The forward half of a propeller cage on a model airboat. Datum in mm: centreline x 0, transom y 0 (bow negative), keel z 0.

It stands in deck sockets with 5 mm bores, rims at z 40.5, at (±76, −89) and (±34, −123). A 1.7 mm screw crosses each of the rear pair at z 36.5. From the foot's axis toward its head, it points inboard, swung 65° forward, and rises 10°.

Behind it, thirteen rails of the rear half end at y −86.5. Ten have pegs 1.5 across and 2 long: at ±25.5°, ±51° and ±74° from the top on a 76 radius about z 118, and at x ±76, z 81 and 50. Three take 1.7 mm screws from ahead: (0, 194) and (±76, 110).

The propeller, 63.3 in radius, turns about z 108 near y −70. Owners lift the boat by the cage: 9 N at any point. Wet, 0–45 °C, 3,000 a year.

Lifting decides the material. With 9 N at the crown of a 76 mm hoop, and no help from its feet, the moment is 9 × 76 / 2 = 342 N mm. A 4 mm round bar then sees 54 MPa, which glass-filled nylon carries and ABS does not.

A main hoop matches the rails' ends, and a smaller one of 34 mm radius stands ahead of it. Eight 3.2 mm braces join them. The frame is moulded in one piece and pulled fore and aft, with the parting in each hoop's plane and along each brace.

The feet are 4.5 mm spigots, 8 mm long, under 7 mm collars that sit on the socket rims. The main hoop's pair is cross-drilled for its screws.

Short stubs with 1.8 mm holes receive the ten pegs. Three 5.4 mm eyes take the screws that clamp both halves together.

The model, in CadQuery:

```python
"""Cage front."""

from math import cos, radians, sin, tan
import cadquery as cq

HOOP_D, ROD_D = 4, 3.2
HOOP_R = 76
HOOP_Z = 118
MID_HOOP_Y = -89
NOSE_R, NOSE_Z, NOSE_Y = 34, 119, -123
SOCKET_TOP = 40.5
SPIGOT_D = 4.5
SPIGOT_L = 8
COLLAR_D, COLLAR_H = 7, 1.2
FOOT_SCREW_Z = 36.5
MID_FOOT_ANGLE = 65
FOOT_TILT = 10
RAIL_ANGLES, RAIL_LEVELS, SCREWED_LEVEL = (25.5, 51, 74), (81, 50), 110
BRACE_ANGLES, BRACE_LEVELS = (35, 75), (93, 64)
STUB_L = 2.5
RAIL_PEG_HOLE = 1.8
RAIL_PEG_L = 2
EYE_D = 5.4
CAGE_PILOT = 1.3
CAGE_CLEAR = 2
SIDES = (-1, 1)


def slope(angle):
    return tan(radians(angle))


def on_hoop(radius, centre_z, y, angle):
    return cq.Vector(radius * sin(radians(angle)), y, centre_z + radius * cos(radians(angle)))


def rod(a, b, d):
    """A round bar from a to b."""
    way = cq.Vector(b) - cq.Vector(a)
    return cq.Workplane(obj=cq.Solid.makeCylinder(d / 2, way.Length, cq.Vector(a), way))


def foot_screws(y, angle):
    """Both feet of a main hoop, each with the way that its screw's head faces: inboard, forward by angle, and a little up."""
    return [(cq.Vector(side * HOOP_R, y, FOOT_SCREW_Z), cq.Vector(-side * cos(radians(angle)), -sin(radians(angle)), slope(FOOT_TILT)).normalized()) for side in SIDES]


MID_FEET = foot_screws(MID_HOOP_Y, MID_FOOT_ANGLE)


def hoop(radius, centre_z, y):
    """An arch on two legs, each with a collar and a spigot for its socket."""
    path = (
        cq.Workplane("XZ", origin=(0, y, 0))
        .moveTo(-radius, SOCKET_TOP)
        .lineTo(-radius, centre_z)
        .threePointArc((0, centre_z + radius), (radius, centre_z))
        .lineTo(radius, SOCKET_TOP)
    )
    arch = cq.Workplane("XY", origin=(-radius, y, SOCKET_TOP)).circle(HOOP_D / 2).sweep(path)
    feet = cq.Workplane("XY", origin=(0, y, SOCKET_TOP)).pushPoints([(side * radius, 0) for side in SIDES])
    collars = feet.circle(COLLAR_D / 2).extrude(COLLAR_H, combine=False)
    spigots = (
        cq.Workplane("XY", origin=(0, y, SOCKET_TOP - SPIGOT_L))
        .pushPoints([(side * radius, 0) for side in SIDES])
        .circle(SPIGOT_D / 2)
        .extrude(SPIGOT_L)
    )
    return arch.union(collars).union(spigots).edges("<Z").chamfer(0.5)


PEGGED_RAILS = [(side * p.x, p.z) for side in SIDES for p in [*[on_hoop(HOOP_R, HOOP_Z, 0, a) for a in RAIL_ANGLES], *[cq.Vector(HOOP_R, 0, z) for z in RAIL_LEVELS]]]
SCREWED_RAILS = [(-HOOP_R, SCREWED_LEVEL), (0, HOOP_Z + HOOP_R), (HOOP_R, SCREWED_LEVEL)]
BRACES = [(on_hoop(HOOP_R, HOOP_Z, MID_HOOP_Y, side * a), on_hoop(NOSE_R, NOSE_Z, NOSE_Y, side * a)) for side in SIDES for a in BRACE_ANGLES] + [
    (cq.Vector(side * HOOP_R, MID_HOOP_Y, z), cq.Vector(side * NOSE_R, NOSE_Y, z)) for side in SIDES for z in BRACE_LEVELS]
RAIL_END = MID_HOOP_Y + STUB_L


def cage_front_moulding():
    cage = hoop(HOOP_R, HOOP_Z, MID_HOOP_Y).union(hoop(NOSE_R, NOSE_Z, NOSE_Y))
    for a, b in BRACES:
        cage = cage.union(rod(a, b, ROD_D))
    for x, z in PEGGED_RAILS:  # sockets for the rails' pegs
        cage = cage.union(rod((x, MID_HOOP_Y, z), (x, RAIL_END, z), ROD_D))
        cage = cage.cut(rod((x, RAIL_END - RAIL_PEG_L - 0.3, z), (x, RAIL_END, z), RAIL_PEG_HOLE))
    for x, z in SCREWED_RAILS:  # eyes for the three screws
        cage = cage.union(rod((x, MID_HOOP_Y - STUB_L, z), (x, RAIL_END, z), EYE_D))
        cage = cage.cut(rod((x, MID_HOOP_Y - STUB_L, z), (x, RAIL_END, z), CAGE_CLEAR))
    return cage


cage = cage_front_moulding()
for at, way in MID_FEET:
    cage = cage.cut(rod(at - way * SPIGOT_D, at + way * SPIGOT_D, CAGE_PILOT))

result = cage
```
